The fixed part of each tail panel on a drone is built from two lengths on a common spar. This is the shorter length, and one shape must serve both panels. Distances run aft from the leading edge, in mm.
- It fills a 240 long bay between an end fitting and the longer length, and is bonded to both.
- Section: symmetrical four-digit form, chord 240, 29 thick.
- Spar: Ø14 tube on the chord plane, at 40.
- Control surface: hinged at 168, with a round nose of radius 8.6, turning ±25°. The fixed part should cover the gap ahead of it.
- A servo lead passes lengthwise at 125, through Ø10 holes in the neighbours.
- Air load at 110 km/h: 33 N, which the spar carries away.
- 120 a year.

With the spar taking the bending, this piece only has to keep the section and pass 33 N to the tube. Printing it in PA12 makes skin, ribs and rear web one piece, with nothing to bond inside.

The skin and the web are 0.9 mm thick. Ribs of 1.2 mm close both ends and stand at mid-length, so no bay of thin skin is longer than about 120 mm. The ribs have a 14.2 mm hole for the spar, a 10 mm hole for the lead, and a 50 × 14 mm slot that saves mass and lets loose powder out.

The web stands 13 mm ahead of the hinge, which leaves 4.4 mm to the moving nose. Behind it the skin runs on as two lips, 6 mm long and 2 mm thick. They reach 1.6 mm over the nose and cover the gap. Because that nose is round about its hinge, the clearance stays the same at ±25°.

The part in CadQuery (millimetres):

```python
"""Short tail shell."""

import math
import cadquery as cq

BOND = 0.2
RIM = 0.08
WALL = 1.6
LIGHT_WALL = 1.2
LEAD_D = 10
HINGE_GAP = 7
TAIL_CHORD = 240
TAIL_THICK = 29
TAIL_HINGE = 0.7
TAIL_FROM = 45
TAIL_TO = 645
TAIL_HALF = (TAIL_TO - TAIL_FROM) / 2
TAIL_SPAR_Y = 40
TAIL_SPAR_D = 14
TAIL_LEAD_Y = 125
TAIL_SPLIT_X = -60
TAIL_RIBS_X = (-180, 110, 205)
TAIL_WALL = 0.9
SIDES = (1, -1)


def block(x0, x1, y0, y1, z0, z1):
    return cq.Workplane("XY", origin=(x0, y0, z0)).box(x1 - x0, y1 - y0, z1 - z0, centered=False)


def foil_height(s, thick, side):
    """Height of the upper (side 1) or lower (side -1) surface at the fraction s of the chord: a NACA four-digit section."""
    return side * 5 * thick * (0.2969 * math.sqrt(s) - 0.126 * s - 0.3516 * s ** 2 + 0.2843 * s ** 3 - 0.1036 * s ** 4)


def foil_points(chord, thick, side, inset=0.0, end=1.0, rim=0.0, count=14):
    """Points (y, z) along one surface from the leading edge, inset inside it; they stop rim short of the chord plane."""
    def at(v):
        return cq.Vector(v * v * chord, foil_height(v * v, thick, side))

    def point(u):
        way = (at(u + 1e-5) - at(max(u - 1e-5, 0))).normalized()
        return at(u) + cq.Vector(way.y, -way.x) * (inset * side)

    def meets(outside, inside):
        for _ in range(30):
            u = (outside + inside) / 2
            outside, inside = (u, inside) if point(u).y * side < rim else (outside, u)
        return inside

    first, last = meets(0, 0.5), min(meets(1, 0.5), math.sqrt(end))
    points = [point(first + (last - first) * k / count) for k in range(count + 1)]
    return [(p.x, p.y if p.y * side > rim + 1e-4 else rim * side) for p in points]


def foil(plane, chord, thick, inset=0.0, land=0.6):
    """A closed section on the plane, its chord along the plane's x, with a land at the trailing edge."""
    top, bottom = (foil_points(chord, thick, side, inset, 1 - 12 * inset / chord) for side in SIDES)
    top[-1], bottom[-1] = (top[-1][0], max(top[-1][1], land)), (top[-1][0], min(bottom[-1][1], -land))
    bottom[0] = top[0] = ((top[0][0] + bottom[0][0]) / 2, 0)
    points = top[::-1] + bottom[1:]
    return plane.spline(points, parameters=list(range(len(points)))).close()


def across(x):
    """The plane of a section at x."""
    return cq.Workplane("YZ", origin=(x, 0, 0))


def length(x0, x1, inset):
    return foil(across(x0), TAIL_CHORD, TAIL_THICK, inset).extrude(x1 - x0)


TAIL_HINGE_Y = TAIL_HINGE * TAIL_CHORD
TAIL_WEB_Y = TAIL_HINGE_Y - 13
start = -TAIL_HALF
end = TAIL_SPLIT_X - RIM / 2

shell = (
    length(start, end, 0)
    .cut(block(-400, 400, TAIL_HINGE_Y - HINGE_GAP, 300, -30, 30))
    .cut(length(start, end, WALL + 0.4).intersect(block(-400, 400, TAIL_WEB_Y, 300, -30, 30)))
)

walls = [start + LIGHT_WALL / 2, *(x for x in TAIL_RIBS_X if start < x < end), end - LIGHT_WALL / 2]
for a, b in zip(walls, walls[1:]):
    pocket = length(a + LIGHT_WALL / 2, b - LIGHT_WALL / 2, TAIL_WALL)
    shell = shell.cut(pocket.intersect(block(-400, 400, 0, TAIL_WEB_Y - TAIL_WALL, -30, 30)))

openings = (
    across(start)
    .moveTo(TAIL_SPAR_Y, 0).circle((TAIL_SPAR_D + BOND) / 2)
    .moveTo(82, 0).slot2D(50, 14)
    .moveTo(TAIL_LEAD_Y, 0).circle(LEAD_D / 2)
    .extrude(end - start)
)

result = shell.cut(openings)
```
